A thyristor unit, a small transformer and a circuit board are to be wired on the workbench and then set into a cabinet as one unit. Please design the plate that holds them.

It lies on two steel bearers, each 20 mm wide, centred at y = ±62.5. They have M6 threads at (±74, ±62.5), measured from the middle of those four; y runs back. Their bare seats must earth the plate.

The heat sink takes M4 screws at (-67, -34), (-67, 36), (25, -34) and (25, 36). The transformer takes M4 at (60, ±35). The board takes M3 at (±61, -57) and (±61, -127), and must stand clear of the plate. All screws are driven from above. Together the units weigh about 1.1 kg.

There is room from x = -94 to 112 and from y = -150 to 80. The cabinet is dry. Yearly need: 300.

The load is only 1.1 kg, or 11 N, so a flat 1.5 mm sheet of DC01 will do. Laser cutting places all 14 holes in one operation. Zinc plating is chosen over paint because it conducts, and the plate is earthed through its seats on the bearers.

The plate is 172 x 209 mm and reaches 134 mm forward of the datum to carry the front of the board. Four 7 mm holes give the M6 screws 0.5 mm of play all round, since the bearers belong to a welded frame.

Six 5.4 mm holes take pressed-in M4 nuts, so nobody has to hold a nut underneath. The nuts project below the sheet, but they lie between the bearers with 12 mm to spare. The rear pair of board fixings doesn't: at y = -57 it is right over the front bearer. The board therefore gets 4.2 mm holes for pressed standoffs that end flush with the underside.

The model, in FreeCAD:

```python
"""Power plate."""

import FreeCAD as App
import Part
from FreeCAD import Vector

SIDES = (-1, 1)  # left, right
SHEET = 1.5  # thickness of the plate
LOOSE_M6 = 7
FAN_X = 265
CORE_Y = 520
TONGUE = 50
LIMB = TONGUE / 2
CORE_W = 3 * TONGUE
CORE_BOLT_Y = (CORE_W - LIMB) / 2
PLATE_BACK = 595
PLATE_R = 3
POWER_PLATE_X, POWER_PLATE_W, POWER_PLATE_FRONT, POWER_PLATE_PITCH = 286, 172, 386, 148
SINK_X = FAN_X
SINK_Y = 521
SINK_SCREWS = [(i * 46, j * 35) for i in SIDES for j in SIDES]
SMALL_TRANSFORMER_AT = (346, 520)
SMALL_TRANSFORMER_PITCH = 70
TRIGGER_BOARD_AT = (POWER_PLATE_X, 428)
STANDOFFS = [(i * 61, j * 35) for i in SIDES for j in SIDES]
CLINCH = {4: (5.4, 7.9), 5: (6.4, 8.7)}  # hole, body
STANDOFF_D = 4.2


def deck_plate(middle, width, front, pitch, holes):
    """A mounting plate on the two bearers, with its origin midway between its four screws."""
    plate = Part.makeBox(width, PLATE_BACK - front, SHEET, Vector(-width / 2, front - CORE_Y, 0))
    corners = [e for e in plate.Edges if e.BoundBox.ZLength > SHEET / 2]
    plate = plate.makeFillet(PLATE_R, corners)
    cutters = [
        Part.makeCylinder(LOOSE_M6 / 2, SHEET, Vector(i * pitch / 2, j * CORE_BOLT_Y, 0))
        for i in SIDES
        for j in SIDES
    ]
    for d, places in holes:
        for x, y in places:
            cutters.append(Part.makeCylinder(d / 2, SHEET, Vector(x - middle, y - CORE_Y, 0)))
    return plate.cut(cutters)


def around(centre, offsets):
    return [(centre[0] + x, centre[1] + y) for x, y in offsets]


SINK_HOLES = around((SINK_X, SINK_Y), SINK_SCREWS)
SMALL_TRANSFORMER_HOLES = around(SMALL_TRANSFORMER_AT, [(0, side * SMALL_TRANSFORMER_PITCH / 2) for side in SIDES])
STANDOFF_HOLES = around(TRIGGER_BOARD_AT, STANDOFFS)

holes = [(CLINCH[4][0], SINK_HOLES + SMALL_TRANSFORMER_HOLES), (STANDOFF_D, STANDOFF_HOLES)]

result = deck_plate(POWER_PLATE_X, POWER_PLATE_W, POWER_PLATE_FRONT, POWER_PLATE_PITCH, holes)
Part.show(result)
```
